This part holds one wheel's gearmotor on a rocking arm under a small robot, and carries the pin on which the arm rocks.

Datum: the axle, in the gearbox's mounting face; x forward, y toward the robot's middle.
- Gearbox: 42 mm square, on the +y side, pilot 30 mm, four M4 threads on a 46 mm circle at 45°.
- The wheel begins at y = -13; screw heads must clear it.
- Pivot pin at x = 68, level with the axle: 10 mm spigot, 7.5 mm long, pressed in from +y up to its collar at y = 0.
- The pin's bearing block fills x = 50.5 to 85.5 from y = 3.2 inward.
- The arm is a flat plate with its rear face at x = 98. Level with the axle it has M5 clearance holes at y = 14 and 26, and places for 4 mm dowels at y = 5 and 35.
- A rubber stop, centred at x = -16, y = -2, has its tip 26.5 mm above the axle. It must end the upward swing at about 3.5°.
- Shocks of 300 N at wheel and pin; 2.4 N m from the motor.
- 4,000 a year, ideally one piece for both sides.

Gearbox and arm meet this part on two faces at right angles, so I start from an unequal aluminium angle, 120 x 50 x 8 mm, and saw it to 42 mm. Only holes are left to machine.

The long leg takes the 30 mm pilot bore and the pin's seat. Both are cut in one set-up, which holds the 68 mm between axle and pivot. Eight millimetres takes the pin's whole 7.5 mm spigot and leaves room for low screw heads before the wheel. The short leg lies at x = 90 to 98, clear of the bearing block, with two M5 threads and two dowel holes.

The 42 mm height covers the gearbox's face and puts the top edge 21 mm above the axle, where it meets the rubber stop at 3.5°. Strength isn't critical: in bending, 300 N × 68 mm over 2,320 mm³ at the pin's seat is 9 MPa.

Everything is symmetrical about the axle's level, so the same piece turned over fits the other side.

The model, in CadQuery:

```python
"""Motor bracket. The origin is on the axle, in the gearbox's face. The wheel is at -y and the rocking arm at -x, so x runs backward here, against the brief's; the two sides take the same piece."""

import math
import cadquery as cq


def polar(radius, angle, about=(0, 0)):
    return about[0] + radius * math.cos(math.radians(angle)), about[1] + radius * math.sin(math.radians(angle))


CLEAR = {3: 3.4, 4: 4.5, 5: 5.5, 6: 6.6}
DOWEL_PRESS = 3.98
SPIGOT_D = 10
LEAD_IN = 0.5
WHEEL_UNIT = dict(ratio=5, size=42, round=False, gear=40, motor=68, pilot=30, circle=46, screw=4, shaft=10, collar=15, shoulder=13, tip=27.5, key=(3, 10, 1.8, 1.4), bearing=(24, 5))
BRACKET_Y, BRACKET, BRACKET_H, BRACKET_T = 132, (120, 50), 42, 8  # an unequal angle
PIVOT_X, WEB_X = 68, 98  # the pivot is level with the axle; the arm's web lies on the brackets' short legs
BRACKET_SCREWS, BRACKET_DOWELS = (106, 118), (97, 127)  # level with the axle; measured from the robot's middle, as is BRACKET_Y, the gearbox's face


def bolt_circle(unit, about=(0, 0)):
    return [polar(unit["circle"] / 2, 45 + 90 * k, about) for k in range(4)]


(long, short), t = BRACKET, BRACKET_T
face = cq.Workplane(cq.Plane(origin=(0, 0, 0), xDir=(1, 0, 0), normal=(0, 1, 0)))
web = cq.Workplane("YZ", origin=(-WEB_X, 0, 0))

bracket = (
    cq.Workplane("XY", origin=(-WEB_X, -t, 0))
    .polyline([(0, 0), (long, 0), (long, t), (t, t), (t, short), (0, short)])
    .close()
    .extrude(BRACKET_H / 2, both=True)
)
for x, d in ((0, WHEEL_UNIT["pilot"]), (-PIVOT_X, SPIGOT_D)):
    bracket = bracket.copyWorkplane(face).pushPoints([(x, 0)]).cskHole(d, d + 2 * LEAD_IN, 90, depth=t)
bracket = bracket.copyWorkplane(face).pushPoints(bolt_circle(WHEEL_UNIT)).hole(CLEAR[4], t)
for places, d in ((BRACKET_SCREWS, 5), (BRACKET_DOWELS, DOWEL_PRESS)):
    bracket = bracket.cut(web.pushPoints([(BRACKET_Y - y, 0) for y in places]).circle(d / 2).extrude(t, combine=False))

result = bracket
```
